- Accessory rail on a robot's deck. It holds a scanner module or up to 5 kg of other equipment.
- Profile and slots to MIL-STD-1913: 21.2 mm across, slots 5.25 mm wide at 10 mm pitch.
- Datum: the middle of three M4 threads in the deck, 40 mm apart in a line and 7.2 mm deep.
- The raised deck narrows to 22 mm at the rear, where its bevelled edges leave 17 mm flat. Lengthwise the flat reaches 57 mm ahead of the datum and 52 mm behind it, and a 2.5 mm bevel follows at each end.
- The scanner's clamp is 105 mm long. It needs the slots 30 mm to each side for its cross screws, and the slot 20 mm ahead for a 5 mm lug.
- Load: a 1 kg module in a landing on two wheels, about 1.9 kN.
- Rain, mud, repeated clamping.
- 300 a year.

The standard settles the section; length, slots and fixing are left to choose. The rail is milled from 6061-T6 and anodised against wear by the clamps.

It is 105 mm long, so the scanner's clamp is gripped over its full length. The neck is 15.6 mm wide and fits on the flat of the deck, also where that is narrowest. Only the last 0.5 mm at the rear stands out over the bevel, 12 mm beyond the last screw, which does no harm. Nine slots, 3.1 mm deep, are centred on the middle screw, which puts slots exactly at 20 and 30 mm.

The three M4 heads sink into 7.6 mm counterbores with 4 mm of metal under them. Shared evenly, a straight pull of 1.9 kN is about 630 N a screw. Fully sideways, at the module's centre some 89 mm above the deck, the same load would pry at each with about 7 kN, which an M4 does not safely hold; that case is not covered. A 10 mm screw then has 6 mm in the deck's thread.

The price is that the heads stand 1.8 mm into the slots at the middle and at 40 mm. Those three slots take no cross bolt; the other six do, including all that the scanner needs.

The model, in CadQuery:

```python
"""Rail."""

import cadquery as cq

rail_l = 105
rail_w = 21.2
rail_neck = 15.6
rail_h = 9.3
rail_flank = 3.2
rail_slot_w, rail_slot_depth, rail_pitch, rail_slots = 5.25, 3.1, 10, 9
rail_screws = (-40, 0, 40)
rail_base = 4
clearance = {2: 2.2, 2.5: 2.9, 3: 3.4, 4: 4.5}


def mirrored(half):
    """The corners of a whole outline from those of its +x half."""
    return half + [(-x, y) for x, y in half[::-1]]


rail_rise = (rail_w - rail_neck) / 2
rail_section = mirrored([(rail_neck / 2, 0), (rail_neck / 2, rail_flank), (rail_w / 2, rail_flank + rail_rise), (rail_w / 2, rail_h - rail_rise), (rail_neck / 2, rail_h)])

# MIL-STD-1913 accessory rail
rail = (
    cq.Workplane("XZ")
    .polyline(rail_section)
    .close()
    .extrude(rail_l / 2, both=True)
    .copyWorkplane(cq.Workplane("XY", origin=(0, 0, rail_h)))
    .rarray(1, rail_pitch, 1, rail_slots)
    .rect(rail_w + 2, rail_slot_w)
    .cutBlind(-rail_slot_depth)
    .copyWorkplane(cq.Workplane("XY", origin=(0, 0, rail_h)))
    .pushPoints([(0, y) for y in rail_screws])
    .cboreHole(clearance[4], 7.6, rail_h - rail_base)
)

result = rail
```
